- One of three small supports on which a silicon wafer rests, in high vacuum.
- Wafer: 300 mm, 0.13 kg, so about 0.43 N on each. It arrives at up to 120 °C and must not be scratched or touch metal.
- Carrier: a 4 mm aluminium plate with a 3 mm hole right through. Nothing may stand out below it.
- The wafer must ride at least 1.5 mm above the plate, and all three supports must be equally high.
- Worn ones are replaced by hand, without adhesive.
- 900 a year.

PPSU is softer than silicon, suits vacuum and stands 180 °C, which leaves 60 °C in hand. Even at 900 a year a mould wouldn't pay for itself, so the pad is turned from rod.

The head is 6 mm across and 2 high. A 1.2 mm chamfer leaves a flat crown of 3.6 mm, so the wafer never meets a sharp rim. Contact pressure is 0.43 N on 10 mm², about 0.04 MPa. After parting off, the crown is faced to height in a second chucking, because that height decides whether three pads agree.

The stem is 3.05 mm for a 3 mm hole and holds by that press alone, so a worn pad can be pushed out from below. It is 3.6 mm long and ends 0.4 short of the plate's underside. The open hole leaves no trapped air.

The model, in build123d:

```python
"""Wafer pad, drawn upside down: its crown lies at z = 0, the plate's top at z = 2, and the stem points to +Z."""

import math
from build123d import *

PAD_D, PAD_H, PAD_STEM_D, PAD_STEM_L, PAD_PRESS = 6, 2, 3, 3.6, 0.05
PAD_OUTSIDE = [(PAD_D, 0, 1.2), (PAD_D, PAD_H), (PAD_STEM_D + PAD_PRESS, PAD_H), (PAD_STEM_D + PAD_PRESS, PAD_H + PAD_STEM_L, 0.3)]


def section(outside, inside=None):
    """The half section of a turned piece as (diameter, z), with its chamfers cut."""
    corners = outside + (inside or [(0, outside[0][1]), (0, outside[-1][1])])[::-1]
    points = []
    for before, (d, z, *chamfer), after in zip(corners[-1:] + corners, corners, corners[1:] + corners[:1]):
        for other in (before, after) if chamfer else ():
            share = chamfer[0] / math.hypot((other[0] - d) / 2, other[1] - z)
            points.append((d + (other[0] - d) * share, z + (other[1] - z) * share))
        points += [] if chamfer else [(d, z)]
    return points


def half(outside, inside=None):
    """That section as a face, ready to be revolved about Z."""
    return Face(Wire.make_polygon([(d / 2, 0, z) for d, z in section(outside, inside)]))


with BuildPart() as pad:
    revolve(half(PAD_OUTSIDE), Axis.Z)

result = pad.part
```
